Right-hand upright of an exoskeleton's back frame; it passes the leg's load into the pelvis. Datum: the axis of the hip-width adjuster, x toward the wearer, z up, in mm.

- Pelvic block: flat side, x −27 to 21, z −109 to 50; M4 at (−17, −98).
- Width housing, outside: two 32 mm spigots, 14 long, at (0, ±28), which must also enter the block; four M5 at (±11.5, ±11). Standing on one leg puts 183 Nm about the datum.
- Top bar: x −7 to 21, top at z 345; M4 at (7, 341).
- Back plate, on the front edge x = 21: M4 at z −98, −55, 70, 150, 215 and 325.
- Backpack cover: meets the rear edge at x = −7 above the block.
- Power button M16 with a nut inside at (7, 190); charge socket M8×1 at (−6, −82); bumper, M3 at (11, 277) and (11, 317).
- Worn, so light. 50 a year.

Thickness comes first. The spigots are 14 mm long and must centre in the block as well, so an 8 mm rail leaves them 6 mm there. It also gives the back plate's M4 threads 2 mm of metal on each side in the front edge.

The spigots stand 56 mm apart, so 183 Nm puts 3.3 kN on each; over 32 × 8 mm that is 13 MPa. Only 5 mm remains between the spigot holes and the front edge, which is why I take 7075.

The rail is milled from flat bar, 48 mm wide beside the block and 28 mm above it, then tapped on its edge. Four pockets from the inner face leave a 3 mm wall. They lie between the fixings: the button's nut, the bumper's threads, the socket and every edge thread keep the full 8 mm. Grooves 0.6 mm deep run along the outer face; where they cross the two upper pockets, the wall is 2.4 mm.

The rail ends at z 347, 2 mm above the top bar. The countersink for the bar's M4 is 9 mm wide and centred at z 341, so in a rail flush with the bar it would break out through the top edge by 0.5 mm. The extra 2 mm leaves 1.5 mm above the countersink.

The model, in FreeCAD:

```python
"""Side rail right."""

import FreeCAD as App
import Part
from FreeCAD import Vector

GUIDE_OFFSET = 28
SPIGOT_D = 32
BEAM_SCREWS = [(x, y) for x in (-11.5, 11.5) for y in (-11, 11)]
BACK_HALF = 80
RAIL_T = 8
BLOCK_X = (-27, 21)
BLOCK_Z = (-109, 50)
RAIL_BACK = -7
TOP_BAR_TOP = 345
RAIL_TOP = TOP_BAR_TOP + 2  # keeps metal above the countersink of the top bar's screw
TOP_BAR_T = 8
BLOCK_HALF = BACK_HALF - RAIL_T
PLATE_SCREWS = [(y * (BACK_HALF - RAIL_T / 2), z) for y in (-1, 1) for z in (-98, -55, 70, 150, 215, 325)]
RAIL_SCREWS = [(-17, -98), (7, TOP_BAR_TOP - TOP_BAR_T / 2)]
BUTTON_AT, SOCKET_AT, GUARD_AT = (7, 190), (-6, -82), (11, 297)
PITCH = {2.5: 0.45, 3: 0.5, 4: 0.7, 5: 0.8, 6: 1, 8: 1.25, 10: 1.5}  # ISO 261, coarse
CLEAR = {2.5: 2.9, 3: 3.4, 4: 4.5, 5: 5.5, 6: 6.6, 8: 9}  # ISO 273, medium
X = Vector(1, 0, 0)
Y = Vector(0, 1, 0)


def span(x0, x1, z0, z1, y0, y1, r=0):
    """A block, with its corners along Y rounded by r."""
    block = Part.makeBox(x1 - x0, y1 - y0, z1 - z0, Vector(x0, y0, z0))
    if r:
        block = block.makeFillet(r, [e for e in block.Edges if e.BoundBox.XLength < 0.01 and e.BoundBox.ZLength < 0.01])
    return block


def slot(x, z0, z1, w, y, depth):
    """An upright slot from y towards +Y; z0 and z1 are the centres of its ends."""
    r = w / 2
    wire = Part.Wire([
        Part.LineSegment(Vector(x + r, y, z0), Vector(x + r, y, z1)).toShape(),
        Part.Arc(Vector(x + r, y, z1), Vector(x, y, z1 + r), Vector(x - r, y, z1)).toShape(),
        Part.LineSegment(Vector(x - r, y, z1), Vector(x - r, y, z0)).toShape(),
        Part.Arc(Vector(x - r, y, z0), Vector(x, y, z0 - r), Vector(x + r, y, z0)).toShape(),
    ])
    return Part.Face(wire).extrude(Y * depth)


# Each place is a point and the direction out of the work.
def drilled(places, d, depth):
    return [Part.makeCylinder(d / 2, depth, at, out * -1) for at, out in places]


def countersunk(places, size, depth):
    """For ISO 10642."""
    d = CLEAR[size]
    mouth = (2.24 * size - d) / 2
    cones = [Part.makeCone(d / 2 + mouth, d / 2 - 0.2, mouth + 0.2, at, out * -1) for at, out in places]
    return drilled(places, d, depth) + cones


def tapped(places, size, depth, blind=True):
    holes = drilled(places, size, depth)
    if blind:
        holes += drilled(places, size - PITCH[size], depth + 3 * PITCH[size])
    return holes


k = -1


def face(points):
    return [(Vector(x, k * BACK_HALF, z), Y * k) for x, z in points]


outline = span(*BLOCK_X, *BLOCK_Z, -BACK_HALF, -BLOCK_HALF)
outline = outline.fuse(span(RAIL_BACK, BLOCK_X[1], 0, RAIL_TOP, -BACK_HALF, -BLOCK_HALF)).removeSplitter()
inside = [e for e in outline.Edges
          if e.BoundBox.XLength < 0.01 and e.BoundBox.ZLength < 0.01
          and abs(e.CenterOfMass.x - RAIL_BACK) < 0.01 and abs(e.CenterOfMass.z - BLOCK_Z[1]) < 0.01]
part = outline.makeFillet(5.2, inside)

pocket_y = (-BLOCK_HALF - (RAIL_T - 3), -BLOCK_HALF)
cuts = [span(RAIL_BACK + 4, BLOCK_X[1] - 4, z0, z1, *pocket_y, 5.2) for z0, z1 in ((78, 142), (222, 268), (283, 311))]
cuts.append(span(BLOCK_X[0] + 4, 8, -72, -50, *pocket_y, 5.2))
# grooves
for x, z0, z1 in ((-3.5, 208, 338), (0.5, 208, 338), (SOCKET_AT[0], BLOCK_Z[0] - 2, SOCKET_AT[1] - 8)):
    cuts.append(slot(x, z0, z1, 2.3, -BACK_HALF, 0.6))
cuts += drilled(face([(0, -GUIDE_OFFSET), (0, GUIDE_OFFSET)]), SPIGOT_D, RAIL_T)
cuts += drilled(face(BEAM_SCREWS), CLEAR[5], RAIL_T)
cuts += countersunk(face(RAIL_SCREWS), 4, RAIL_T)
cuts += drilled(face([BUTTON_AT]), 16.2, RAIL_T)
cuts += tapped(face([(GUARD_AT[0], GUARD_AT[1] + dz) for dz in (-20, 20)]), 3, RAIL_T, blind=False)
cuts += tapped([(Vector(BLOCK_X[1], y, z), X) for y, z in PLATE_SCREWS if y * k > 0], 4, 8)
cuts += drilled(face([SOCKET_AT]), 8, RAIL_T)  # M8x1 for the charge socket

result = part.cut(cuts).removeSplitter()
Part.show(result)
```
